This bracket holds the gearmotor of a robot's deck lift, keeps its pinion in mesh, and is the lift's upper end stop.

Datum: the gearhead's axis and mounting face; y away from the large gear, z up, x out of the face.
- Gearhead: pilot 68 mm and 3 mm high, four M6 screws on an 80 mm circle at 45°, put in from the gear side.
- Pinion: 50 mm across, from x 14 to 50. Tooth load 4 kN, peak 8 kN.
- Large gear: axis at y -90, 140 mm across, teeth from x 17 to 47, with a hub 56 mm across that starts at x 1. Its backlash is gone if the centres close by 0.41 mm.
- Base: surface at z -58, M8 threads at x 30 and y -18, 28 and 75; a hole and a slot for 6 mm dowels at x 30, y 5 and 52.
- Stop pin on the gear: 16 mm, arriving at y -71, z -44 with up to 11 kN, moving toward +y and upward.
- 100 a year.

A weldment would pull out of true, and would hold the gear centres only if it were stress-relieved and then machined all the same. The bracket is milled from a C45 block, and its dowel holes are placed from the bored gearhead seat.

A 12 mm upright plate has a 68 mm seat, 4 mm deep, and a 40 mm hole for the shaft. Only 5 mm remain between plate and gear, so the gearhead's screw heads are sunk 6.5 mm. The foot, 115 mm long and 13 mm thick, runs forward under the pinion to x 44. Its screws and dowels thus stand almost below the tooth load, which acts at x 32. The dowel holes are 0.03 mm under size, to hold their pins.

A nose reaches toward the gear, with a hollow of 8 mm radius that fits the stop pin. The pin pushes the nose into the body of the plate, and 11 kN over about 14 x 12 mm is 65 MPa.

The model, in CadQuery:

```python
"""Motor bracket."""

import math
import cadquery as cq

RAIL_TOP = 250
STROKE = 60
CRANK_R = 40
SHAFT_YS = (-380, 300)
SHAFT_Z = 316
SWING = math.degrees(math.asin(STROKE / 2 / CRANK_R))
LIFT_STOP = 102
LIFT_PIN = (16, 50)
LIFT_PIN_R = 48
LIFT_PIN_ANGLE = 60
LIFT_BASE_T = 8
LIFT_TOP = RAIL_TOP + LIFT_BASE_T
DOWEL = (6, 20)
DOWEL_PRESS = 0.03
LIFT_M = 2.5
GEAR_TEETH = 54
LIFT_PINION_TEETH = 18
LIFT_MOTOR_Y = SHAFT_YS[0] + LIFT_M * (GEAR_TEETH + LIFT_PINION_TEETH) / 2
BRACKET_X = 83
BRACKET_T = 12
BRACKET_Y1 = -205
LIFT_HEAD = (90, 68, 80, 6, 22)
BRACKET_SEAT, BRACKET_HOLE_D, BRACKET_SINK = 4, 40, (11, 6.5)  # the gearhead's screws lie sunk beside the gear
FOOT_X, FOOT_Y0, FOOT_T, FOOT_SCREW_X, FOOT_SCREW_YS, FOOT_DOWEL_YS = 127, -320, 13, 113, (-308, -262, -215), (-285, -238)  # the motor bracket's foot, under the pinion
CLEAR = {3: 3.4, 4: 4.5, 5: 5.5, 6: 6.6, 8: 9, 10: 11, 12: 13.5}  # clearance holes, ISO 273


def polar(d, angle):
    return d / 2 * math.cos(math.radians(angle)), d / 2 * math.sin(math.radians(angle))


def ring_of(d, count, start=0):
    return [polar(d, start + 360 * k / count) for k in range(count)]


BRACKET_Y0, NOSE_Y = LIFT_MOTOR_Y - 48, SHAFT_YS[0] + 23
FOOT_SCREWS, FOOT_DOWELS = ([(FOOT_SCREW_X, y) for y in ys] for ys in (FOOT_SCREW_YS, FOOT_DOWEL_YS))
DOWEL_SEAT_D = DOWEL[0] - DOWEL_PRESS


def on_foot(places):
    """Places of the lift's plan, on the motor bracket's sole."""
    return [(y - LIFT_MOTOR_Y, x - BRACKET_X) for x, y in places]


def make_motor_bracket():
    """Origin on the gearhead's axis, at its face; x, y and z here are the brief's y, z and x. The hollow in its nose is the lift's upper stop."""
    y0, y1, nose, toe, shaft = (y - LIFT_MOTOR_Y for y in (BRACKET_Y0, BRACKET_Y1, NOSE_Y, FOOT_Y0, SHAFT_YS[0]))
    sole, (pin_y, pin_z), seat = LIFT_TOP - SHAFT_Z, polar(2 * LIFT_PIN_R, 180 - SWING + LIFT_STOP + LIFT_PIN_ANGLE), LIFT_HEAD[1] / 2

    rounded = [(y1, 20, 10), (40, 46, 20), (y0, 46, 12), (y0, sole + 34, 8), (nose - 2, sole + 26, 2)]
    corners = [(nose + 2, sole), (y1, sole)] + [(x, y) for x, y, r in rounded]
    bracket = cq.Workplane("XY").polyline(corners).close().extrude(BRACKET_T)
    for x, y, r in rounded:
        bracket = bracket.edges(cq.selectors.NearestToPointSelector((x, y, BRACKET_T / 2))).fillet(r)

    pin = cq.Workplane("XY").center(shaft + pin_y, pin_z).circle(LIFT_PIN[0] / 2).extrude(BRACKET_T)
    bore = cq.Workplane("XY").circle(BRACKET_HOLE_D / 2).extrude(BRACKET_T)
    foot = cq.Workplane("XY").box(y1 - toe, FOOT_T, FOOT_X - BRACKET_X, centered=False).translate((toe, sole, 0))
    recess = (
        cq.Workplane("XZ")
        .polyline([(0, 0), (seat + 0.5, 0), (seat, 0.5), (seat, BRACKET_SEAT), (0, BRACKET_SEAT)])
        .close()
        .revolve(360, (0, 0, 0), (0, 1, 0))
    )
    bracket = bracket.cut(pin).cut(bore).union(foot).cut(recess)

    return (
        bracket
        .copyWorkplane(cq.Workplane("XY", origin=(0, 0, BRACKET_T)))
        .pushPoints(ring_of(LIFT_HEAD[2], 4, 45))
        .cboreHole(CLEAR[LIFT_HEAD[3]], BRACKET_SINK[0], BRACKET_SINK[1], BRACKET_T)
        .copyWorkplane(cq.Workplane("XZ", origin=(0, sole, 0)))
        .pushPoints(on_foot(FOOT_SCREWS))
        .hole(CLEAR[8], FOOT_T)
        .pushPoints(on_foot(FOOT_DOWELS))
        .hole(DOWEL_SEAT_D, FOOT_T)
    )


result = make_motor_bracket()
```
